Two pedestals carry the tilting carriage of a laboratory rate table, and each needs a foot that joins its column to the machine's deck. From the column's centre, the column is 170 mm in x and 350 mm in y, with 10 mm walls. Two upright gussets, 15 mm thick at x = ±41, run out 167 mm from each end of it. The deck offers M16 threads at x = ±68, y = ±202 and ±310, one 10 mm pin at (68, −256), and a 100 × 250 mm cable opening in the middle. The foot carries 2.5 kN and up to 160 N m about x. At assembly the pedestal must swivel slightly to align its bearing bore, and it must then sit flat. Forty are needed a year.

The loads are small: 160 N m over bolts 620 mm apart is about 260 N. Flatness and stiffness therefore decide the plate. It is laser-cut S235, which welds readily to the column and gussets. It starts at 25 mm, and 3 mm is milled and ground off the underside after welding and stress relief, leaving 22 mm.

The plate is 170 × 690 mm, as wide as the column and long enough to carry the gussets. Eight 17.5 mm holes take the M16 bolts. Their 24 mm heads stand 7.5 mm from the gussets, clear of the fillet welds.

There is a single 10 mm dowel hole, because a second would fix the angle. The bolts' 0.75 mm of side play, at up to 582 mm from the pin, allows about 1.3 mrad of swivel each way. The central opening matches the deck's, with 20 mm corners.

CAD program (CadQuery, mm):

```python
"""Sole plate."""

import cadquery as cq


def corners(x, y, centre=(0, 0)):
    return [(centre[0] + i * x, centre[1] + j * y) for i, j in ((1, 1), (-1, 1), (-1, -1), (1, -1))]


M16_CLEAR = 17.5
HEAD_T = 170
CABLE_WAY = (100, 250)  # the same opening as in the deck
SOLE_W, SOLE_T = 690, 22
SOLE_BOLT_X = 68  # the heads stand 7.5 from the gussets, whose fillet welds have a leg of 6
SOLE_BOLTS = [*corners(SOLE_BOLT_X, 202), *corners(SOLE_BOLT_X, 310)]
SOLE_DOWELS, SOLE_DOWEL_D = [(SOLE_BOLT_X, -256)], 10  # one only: the pedestal swivels on it until its bore points at the other


def seat_plate(width, thickness):
    cable_way = cq.Workplane("XY").rect(*CABLE_WAY).extrude(thickness).edges("|Z").fillet(20)
    return cq.Workplane("XY").rect(HEAD_T, width).extrude(thickness).edges("|Z").fillet(4).cut(cable_way)


def make_sole_plate():
    return (
        seat_plate(SOLE_W, SOLE_T)
        .cut(cq.Workplane("XY").pushPoints(SOLE_BOLTS).circle(M16_CLEAR / 2).extrude(SOLE_T))
        .cut(cq.Workplane("XY").pushPoints(SOLE_DOWELS).circle(SOLE_DOWEL_D / 2).extrude(SOLE_T))
    )


result = make_sole_plate()
```
